- Lower half of a hinged float that turns a pool cleaner back at the waterline. The closed float should lift at least 1 N.
- Datum: the hinge pin's axis.
- Hinge: an eye 6 mm wide and 8 mm round. A 3 × 12 mm pin is pressed through it, with ridges 3.2 mm across on its middle third. The float turns on the pin's ends, through 127°.
- Upper half: joins 58 mm from the pin, 54.8 mm across at the rim, with a rebate 52.5 mm in diameter and 1.6 deep. It adds 46 mm of length. The joint must stay watertight for good.
- Worst knock: 15 N along the pin's axis, 60 mm from it.
- Full sun and chlorinated water, year round. Annual need: 50,000.

Lift comes first. An egg 92 mm long and 54 mm across displaces π/6 × 92 × 54² = 140 cm³. With 1.8 mm walls both halves weigh about 26 g, which leaves 1.1 N. The material is ASA, because the float spends its life in the sun.

This half ends at the egg's widest section, so it draws straight from the mould. A thickened band stiffens the rim, and a tongue 1 mm thick and 1.5 mm high centres the other half for ultrasonic welding.

Two ears straddle the eye with about 0.4 mm of play a side. They are set as wide apart as the 12 mm pin allows, since a sideways knock brings 15 × 0.06 = 0.9 N m. Their holes are 3.4 mm, so the pin's 3.2 mm ridges pass through one ear on their way to the eye. One side pin in the tool forms both holes.

The model, in build123d:

```python
"""Float base."""

from math import cos, radians, sin
from build123d import *

eye_d = 8
eye_width = 6
pin_length = 12
pin_ridge_d = 3.2
float_length, float_d, float_centre, float_wall = 92, 54, 58, 1.8
float_band = 3.4


def step(start, length, angle):
    return start[0] + length * cos(radians(angle)), start[1] + length * sin(radians(angle))


def outline(points, plane=Plane.XZ):
    turn = sum(a[0] * b[1] - a[1] * b[0] for a, b in zip(points, [*points[1:], points[0]]))
    with BuildSketch(plane) as drawn:
        Polygon(*(points if turn > 0 else points[::-1]), align=None)
    return drawn.sketch


def egg_half(way):
    """Half of the float's shell, beyond its seam; a bead runs round the rim."""
    with BuildPart() as shell:
        with BuildSketch(Plane.XZ):
            with Locations((0, float_centre)):
                Ellipse(float_d / 2, float_length / 2)
                with Locations((float_d / 2 - 1, 0)):
                    Rectangle(2.8, float_band)
                Ellipse(float_d / 2 - float_wall, float_length / 2 - float_wall, mode=Mode.SUBTRACT)
                Rectangle(float_d, float_length, align=(Align.MIN, Align.MIN if way > 0 else Align.MAX), mode=Mode.INTERSECT)
        revolve(axis=Axis.Z)
    return shell.part


r, gap, ear = float_d / 2 - float_wall, eye_width / 2 + 0.4, pin_length / 2
with BuildPart() as ears:
    with BuildSketch(Plane.XZ):
        Circle(eye_d / 2)
        Polygon(step((0, 0), eye_d / 2, -14), (9, 20), (-9, 20), step((0, 0), eye_d / 2, 194), align=None)
    extrude(amount=pin_length, both=True)
    extrude(outline([(-ear + 0.25, -5), (ear - 0.25, -5), (ear + 0.05, 21), (-ear - 0.05, 21)], Plane.YZ), 12, both=True, mode=Mode.INTERSECT)
    extrude(outline([(-gap - 0.1, -6), (gap + 0.1, -6), (gap - 0.2, 22), (0.2 - gap, 22)], Plane.YZ), 12, both=True, mode=Mode.SUBTRACT)
    with BuildSketch(Plane.XZ):
        with Locations((0, float_centre)):
            Ellipse(float_d / 2 - float_wall / 2, float_length / 2 - float_wall / 2)
            Rectangle(float_d, 2 * float_length, align=(Align.MIN, Align.CENTER), mode=Mode.INTERSECT)
    revolve(axis=Axis.Z, mode=Mode.SUBTRACT)
    Cylinder(pin_ridge_d / 2 + 0.1, 2 * pin_length, rotation=(90, 0, 0), mode=Mode.SUBTRACT)
with BuildPart() as base:
    add(egg_half(-1))
    add(ears.part)
    # Tongue that locates the cap for welding; drawn as welded, with its 0.4 mm energy ridge melted away
    revolve(outline([(r, float_centre), (r + 1, float_centre), (r + 0.95, float_centre + 1.5), (r + 0.05, float_centre + 1.5)]), Axis.Z)

result = base.part
```
